We need the link for a toy car's track. Children join 38 identical links into a loop by hand, and take it apart again; there are two loops a car, so 3.8 million links a year.

Take the link's own hinge axis and centre plane as datum. The next hinge is 12.7 mm away, measured under pull. The wheels have ten teeth, 5.8 mm wide on the centre plane, and their seats carry a 2.6 mm round bar at each hinge. Halfway between hinges the tooth tips rise 2.2 mm above the hinge line, toward the tread. Joints bend 36° inward round the wheels and a few degrees outward where the track sags.

A stalled motor pulls 6.7 N through the loop. The car's flank allows 21 mm either side of the centre plane. It runs dry, on carpet, boards and dusty floors.

The car belongs to a beam-and-pin kit on an 8 mm grid. Each link offers two of the kit's pin holes, 8 mm either side of the centre plane: 4.85 mm, with a counterbore of 6.2 mm, 0.8 mm deep, in the tread.

The joint must snap, turn dry and carry 6.7 N, so I mould it in acetal, in one piece with its hinge.

One end has the 2.6 mm bar; the other has two hooks with 2.9 mm bores and 2.0 mm mouths. Slots free both jaws of each hook, so they spring apart as the bar enters. The bores sit 0.15 mm toward the link's middle: under pull the play is taken up and the pitch is exactly 12.7.

The hooks start 3.4 mm from the centre plane, which leaves 0.5 mm beside the teeth. The plate's underside stands 2.4 mm above the hinge line, just clear of the tips.

Each hook takes 3.35 N, 2.4 mm below its root. On a 2.0 x 2.1 mm jaw that is 5.5 MPa. The plate is 1.2 mm thick, with 1.4 mm ribs that stiffen it and form the tread. It is 38 mm wide and has two counterbored holes, 16 mm apart.

The model, in CadQuery:

```python
"""Track link. The origin lies on the centre plane, halfway between the hinges: the link's own bar is at x = 6.35. The tread faces z. Two hooks at -x snap over the bar at +x of the link before."""

import cadquery as cq

PITCH = 8
GAP = 0.1  # the bevel at each tip ends this far above the plate
HOLE_D = 4.85  # the kit's pin hole, straight here
COUNTERBORE_D, COUNTERBORE_DEPTH = 6.2, 0.8
OVER = 0.3  # cutters run this far past a face
LINK_PITCH = 12.7
LINK_WIDTH = 38
LINK_LENGTH = 11.7
PLATE_UNDER, PLATE_TOP, TREAD_TOP = 2.4, 3.6, 5  # above the hinge axis
RIB, RIB_SPACING, RING_D, TIP_RIM, TIP_BEVEL = 0.9, 4, 7.6, 2.2, 1.2
BAR_D, HOOK_BORE, HOOK_MOUTH, HOOK_R, HOOK_RELIEF = 2.6, 2.9, 2, 2.7, 1.2
HOOK_IN, HOOK_OUT, LINK_PLAY, LUG_R, LUG_THICK, NOTCH_AT = 3.4, 5.4, 0.2, 2.1, 1.6, 3.2


def hook_bore():
    """All its play lies toward the link's middle: a bar that pulls on it stands one pitch from the link's own."""
    x = (HOOK_BORE - BAR_D - LINK_PITCH) / 2
    return (
        cq.Workplane("XZ", origin=(x, HOOK_IN - OVER, 0))
        .circle(HOOK_BORE / 2)
        .extrude(-(HOOK_OUT - HOOK_IN + 2 * OVER))
    )


hinge, notch, rib_high = LINK_PITCH / 2, HOOK_OUT + LINK_PLAY, TREAD_TOP - PLATE_TOP
tongue, tip = -hinge - HOOK_R, LINK_WIDTH / 2
plate_thick = PLATE_TOP - PLATE_UNDER

half = (
    cq.Workplane("XY", origin=(0, 0, PLATE_UNDER))
    .box(LINK_LENGTH, tip, plate_thick, centered=(True, False, False))
    .union(
        cq.Workplane("XY", origin=(tongue, 0, PLATE_UNDER))
        .box(-tongue, HOOK_OUT, plate_thick, centered=False)
    )
    .cut(
        cq.Workplane("XY", origin=(NOTCH_AT, 0, PLATE_UNDER))
        .box(LINK_LENGTH, notch, plate_thick, centered=False)
    )
)

for x, start in ((-RIB_SPACING, 0), (0, PITCH), (RIB_SPACING, notch)):
    half = half.union(
        cq.Workplane("XY", origin=(x, start, PLATE_TOP))
        .box(RIB, tip - start, rib_high, centered=(True, False, False))
    )
half = (
    half.union(
        cq.Workplane("XY", origin=(0, tip - TIP_RIM, PLATE_TOP))
        .box(2 * RIB_SPACING + RIB, TIP_RIM, rib_high, centered=(True, False, False))
    )
    .union(cq.Workplane("XY", origin=(0, PITCH, PLATE_TOP)).circle(RING_D / 2).extrude(rib_high))
    .union(
        cq.Workplane("XY", origin=(RIB_SPACING, notch, PLATE_TOP))
        .box(LINK_LENGTH / 2 - RIB_SPACING, LUG_THICK, rib_high, centered=False)
    )
)

# the tongue's ramp
ramp = (
    cq.Workplane("XZ", origin=(0, HOOK_OUT, 0))
    .polyline([(tongue, PLATE_TOP), (-RIB_SPACING, PLATE_TOP), (-RIB_SPACING, TREAD_TOP), (-hinge, TREAD_TOP)])
    .close()
    .extrude(RIB)
)
bevel = (
    cq.Workplane("YZ")
    .polyline([(tip - TIP_BEVEL, TREAD_TOP), (tip, PLATE_TOP + GAP), (tip, TREAD_TOP)])
    .close()
    .extrude(LINK_PITCH, both=True)
)
half = half.union(ramp).cut(bevel)

# side wall and hook
hook_thick = HOOK_OUT - HOOK_IN
wall = (
    cq.Workplane("XZ", origin=(0, HOOK_OUT, 0))
    .polyline([(tongue, 0), (NOTCH_AT - 1, 0), (NOTCH_AT, PLATE_UNDER), (tongue, PLATE_UNDER)])
    .close()
    .extrude(hook_thick)
)
mouth = (
    cq.Workplane("XZ", origin=(-hinge, HOOK_OUT, 0))
    .polyline([
        (-HOOK_MOUTH / 2, 0), (-HOOK_MOUTH / 2, -HOOK_BORE / 2), (-BAR_D / 2, -HOOK_R),
        (BAR_D / 2, -HOOK_R), (HOOK_MOUTH / 2, -HOOK_BORE / 2), (HOOK_MOUTH / 2, 0),
    ])
    .close()
    .extrude(hook_thick)
)
relief_mid = (PLATE_UNDER - HOOK_R) / 2
reliefs = (  # both jaws spring
    cq.Workplane("XZ", origin=(-hinge, HOOK_OUT, 0))
    .pushPoints([(0, relief_mid), (HOOK_R + HOOK_RELIEF / 2, relief_mid)])
    .rect(HOOK_RELIEF, PLATE_UNDER + HOOK_R)
    .extrude(hook_thick)
)
hook = (
    cq.Workplane("XZ", origin=(-hinge, HOOK_OUT, 0))
    .circle(HOOK_R)
    .extrude(hook_thick)
    .union(wall)
    .cut(mouth)
    .cut(reliefs)
)
half = half.union(hook).cut(hook_bore())

# the lug that carries the bar
lug = (
    cq.Workplane("XZ", origin=(0, notch + LUG_THICK, 0))
    .polyline([
        (hinge - LUG_R, 0), (LINK_LENGTH / 2, 0),
        (LINK_LENGTH / 2, PLATE_UNDER), (NOTCH_AT - 0.5, PLATE_UNDER),
    ])
    .close()
    .extrude(LUG_THICK)
    .union(cq.Workplane("XZ", origin=(hinge, notch + LUG_THICK, 0)).circle(LUG_R).extrude(LUG_THICK))
)
bar = cq.Workplane("XZ", origin=(hinge, 0, 0)).circle(BAR_D / 2).extrude(-notch)
half = (
    half.union(lug)
    .union(bar)
    .copyWorkplane(cq.Workplane("XY", origin=(0, PITCH, TREAD_TOP)))
    .cboreHole(HOLE_D, COUNTERBORE_D, COUNTERBORE_DEPTH, TREAD_TOP)
)

result = half.union(half.mirror("XZ"))
```
